Forty times a year we need a holder for the speed pick-up of a turbine. The pick-up is an M12×1 threaded tube 40 long, with its cable leaving the rear end. Its axis has to lie 109 above the shaft's axis and parallel to it, and its face 1 mm before a toothed ring.

The holder stands on a flat of a cast-iron bearing cover, 89 above the shaft's axis and 54 wide. Counted back from the ring's face, the flat runs from 7 to 76, and it can take threads 17 deep. The cover's flange rises at 82, so the cable must leave sideways, to the left as seen from the ring. Two M12 studs stand 37 either side of the middle and reach forward to 62. The shaft shakes a little and the air is damp.

The pick-up has to be set to 1 mm and stay there, so it screws into the block: an M12×1 hole runs lengthwise, 20 above the sole, which makes up the 109. Turning the pick-up sets the gap, and a locknut on the front face holds it.

The block is 50 × 32 × 60, sawn from bright flat bar and milled. At 50 wide it stays on the flat and passes between the studs. A slot 14 wide is milled 26 deep from the rear end and opens through the left side, so the cable turns out before it meets the flange. That leaves 34 of thread.

Two 9 mm holes take M8 screws down into the cover, one each side of the pick-up with 5.5 of steel between. They stand 8 forward of the middle; in the middle the left one would break into the cable's slot.

The model, in FreeCAD:

```python
"""Sensor block. Holds the speed pick-up in front of the pulse ring's teeth.

The origin is the middle of the sole, 89 above the shaft's axis and 40 back from the ring's face.
Y is up, Z runs toward the ring, and -X is left as seen from the ring.
"""

import FreeCAD as App
import Part
from FreeCAD import Vector

SENSOR_BLOCK = (50, 32, 60)
SENSOR_UP = 20
SENSOR_SCREW_X = 16
SENSOR_SCREW_Z = 8
SENSOR_WINDOW = (14, 26)
CLEARANCE = {4: 4.3, 5: 5.5, 6: 6.6, 8: 9, 10: 11, 12: 13.5, 16: 17.5, 20: 22}


def both(size):
    return -size / 2, size / 2


def sensor_window():
    """Lets the cable out at the left side, -X"""
    wide, _, long = SENSOR_BLOCK
    r = SENSOR_WINDOW[0] / 2
    z = -long / 2
    a = Vector(-wide / 2, SENSOR_UP - r, z)
    b = Vector(0, SENSOR_UP - r, z)
    c = Vector(0, SENSOR_UP + r, z)
    d = Vector(-wide / 2, SENSOR_UP + r, z)
    outline = Part.Wire([
        Part.LineSegment(a, b).toShape(),
        Part.Arc(b, Vector(r, SENSOR_UP, z), c).toShape(),
        Part.LineSegment(c, d).toShape(),
        Part.LineSegment(d, a).toShape(),
    ])
    return Part.Face(outline).extrude(Vector(0, 0, SENSOR_WINDOW[1]))


wide, high, long = SENSOR_BLOCK
holder = Part.makeBox(wide, high, long, Vector(-wide / 2, 0, -long / 2))
holder = holder.cut(Part.makeCylinder(12 / 2, long, Vector(0, SENSOR_UP, -long / 2)))
holder = holder.cut(sensor_window())
for x in both(2 * SENSOR_SCREW_X):
    holder = holder.cut(
        Part.makeCylinder(CLEARANCE[8] / 2, high, Vector(x, 0, SENSOR_SCREW_Z), Vector(0, 1, 0))
    )

result = holder.removeSplitter()
Part.show(result)
```
